Top cover of a robot's wrist, which also serves as the base for its camera and lamps. Datum: wrist pitch axis; x forward, y left, z up.

- Side cheeks: inner faces at y = ±73.7. Their upper edge is at z = 34, with a hump to z = 86 round x = −18 to 22.
- Three cross walls with tops at z = 31: x = 60 to 76, M4 threads at x = 68, y = ±45; x = 198 to 218, no threads; and x = 266 to 300, M4 at x = 283, y = ±58.
- The boom's round end, radius 53 mm, turns about the axis below the cover.
- A camera housing, under 0.6 kg, stands over x = 60 to 180, y = ±32. It is screwed from below at x = 128 and 173, y = ±25, and its cables pass down inside at x = 137 to 166.
- Two lamps with M6 studs at x = 250, y = ±42.
- A pointer bracket uses M4 threads at x = 276 and 290, y = 0.
- 40 a year, outdoors.

The cover must be flat over the electronics and then climb over the turning boom end. Two bends in one 3.04 mm sheet of 5052 do that, and the laser cuts every hole in the flat.

The flat part lies on all three cross walls, so its top comes level with the cheeks at z = 34. From x = 56 the sheet rises backwards at 53° to z = 81 and ends in a short level lip between the cheeks' humps. The slope passes 63 mm from the pitch axis, which leaves 10 mm to the boom's end.

Width is 147 mm, 0.2 mm short of each cheek, so the painted cover drops in between them.

An opening of 29 × 52 mm with 8 mm corners lets the camera's cables through inside the housing's footprint. Holes for the cover's own screws and the pointer are 4.5 mm, and those for the lamps 6.6. Camera housing and lamps are mounted first, and the whole group then goes on with four screws.

The model, in build123d:

```python
"""Wrist lid."""

import math
from build123d import *

T2 = 1.9
T3 = 3.04
T5 = 4.76
BEND_R = {T2: 3, T3: 4, T5: 6}
CLEAR = {3: 3.4, 4: 4.5, 5: 5.5, 6: 6.6, 8: 9, 10: 11, 12: 13.5}  # ISO 273 medium
SHIM_T = 1  # DIN 988 shims beside each pivot, picked from 0.1 to 2 to suit the weldment
BOOM_HALF = 71
WRIST_HALF = BOOM_HALF + SHIM_T + 1.7
WRIST_HIGH = 31
WRIST_FRONT = 300
WRIST_COVER_SCREWS = {"rear": [(68, -45), (68, 45)], "front": [(283, -58), (283, 58)]}
POD_BULKHEAD, POD_OPENING = 132, (137, -26, 166, 26)
POD_SCREWS = [(x, y) for x in (POD_BULKHEAD - 4, 173) for y in (-25, 25)]
LAMPS = [(250, -42), (250, 42)]
POINTER_SCREWS = [(276, 0), (290, 0)]
WAY = {"x": Vector(1, 0, 0), "y": Vector(0, 1, 0), "z": Vector(0, 0, 1)}
CUT = Mode.SUBTRACT


def rect(u0, v0, u1, v1, r=0):
    return [(u0, v0, r), (u1, v0, r), (u1, v1, r), (u0, v1, r)]


def across(axis, at):
    """The sketch plane square to an axis; its coordinates are (y, z), (x, z) or (x, y). A plane stands for its own z."""
    if isinstance(axis, Plane):
        return axis.offset(at)
    return {"x": Plane.YZ.offset(at), "y": Plane.XZ.offset(-at), "z": Plane.XY.offset(at)}[axis]


def outline(plane, corners):
    """A closed sketch through corners (u, v), or (u, v, radius) where they are rounded."""
    spots = [Vector(*c[:2]) for c in corners]
    turns = []
    for k, corner in enumerate(corners):
        here, r = spots[k], corner[2] if len(corner) > 2 else 0
        back, on = (spots[k - 1] - here).normalized(), (spots[(k + 1) % len(spots)] - here).normalized()
        half = math.radians(back.get_angle(on)) / 2
        reach = r / math.tan(half)
        turns.append((here + back * reach, here + (back + on).normalized() * (r / math.sin(half) - r), here + on * reach) if r else (here,))
    lines = [Edge.make_line(turns[k - 1][-1], turn[0]) for k, turn in enumerate(turns) if (turns[k - 1][-1] - turn[0]).length > 1e-6]
    return plane * Face(Wire(lines + [Edge.make_three_point_arc(*turn) for turn in turns if len(turn) == 3]))


def folded(path, t):
    """Corners of a bent sheet's section: one face runs along the path, and the metal lies to its left."""
    spots, near, far = [Vector(*p) for p in path], [], []
    ways = [(b - a).normalized() for a, b in zip(spots, spots[1:])]
    for here, before, after in zip(spots, ways[:1] + ways, ways + ways[-1:]):
        turn = before.cross(after).Z
        other = here + Vector(-before.Y - after.Y, before.X + after.X) * (t / (1 + before.dot(after)))
        bent = abs(turn) > 1e-9
        near.append((here.X, here.Y, bent * (BEND_R[t] + t * (turn > 0))))
        far.append((other.X, other.Y, bent * (BEND_R[t] + t * (turn < 0))))
    return near + far[::-1]


def along(axis, start, end):
    return (axis.z_dir if isinstance(axis, Plane) else WAY[axis]) * math.copysign(1, end - start)


def prism(axis, start, end, corners, mode=Mode.ADD):
    """Extrudes an outline between two places on an axis."""
    extrude(outline(across(axis, start), corners), abs(end - start), dir=along(axis, start, end), mode=mode)


def rounds(axis, start, end, points, d, mode=Mode.ADD):
    """Extrudes circles between two places on an axis."""
    with BuildSketch(across(axis, start)) as circles:
        with Locations(*points):
            Circle(d / 2)
    extrude(circles.sketch, abs(end - start), dir=along(axis, start, end), mode=mode)


def holes(axis, start, end, points, d):
    rounds(axis, start, end, points, d, CUT)


top = WRIST_HIGH + T3
with BuildPart() as lid:
    prism("y", 0.2 - WRIST_HALF, WRIST_HALF - 0.2, folded([(-14, 81), (18, 81), (56, WRIST_HIGH), (WRIST_FRONT, WRIST_HIGH)], T3))
    holes("z", WRIST_HIGH, top, sum(WRIST_COVER_SCREWS.values(), []) + POINTER_SCREWS, CLEAR[4])
    holes("z", WRIST_HIGH, top, POD_SCREWS, 4)
    holes("z", WRIST_HIGH, top, LAMPS, CLEAR[6])
    prism("z", WRIST_HIGH, top, rect(*POD_OPENING, 8), CUT)

result = lid.part
```
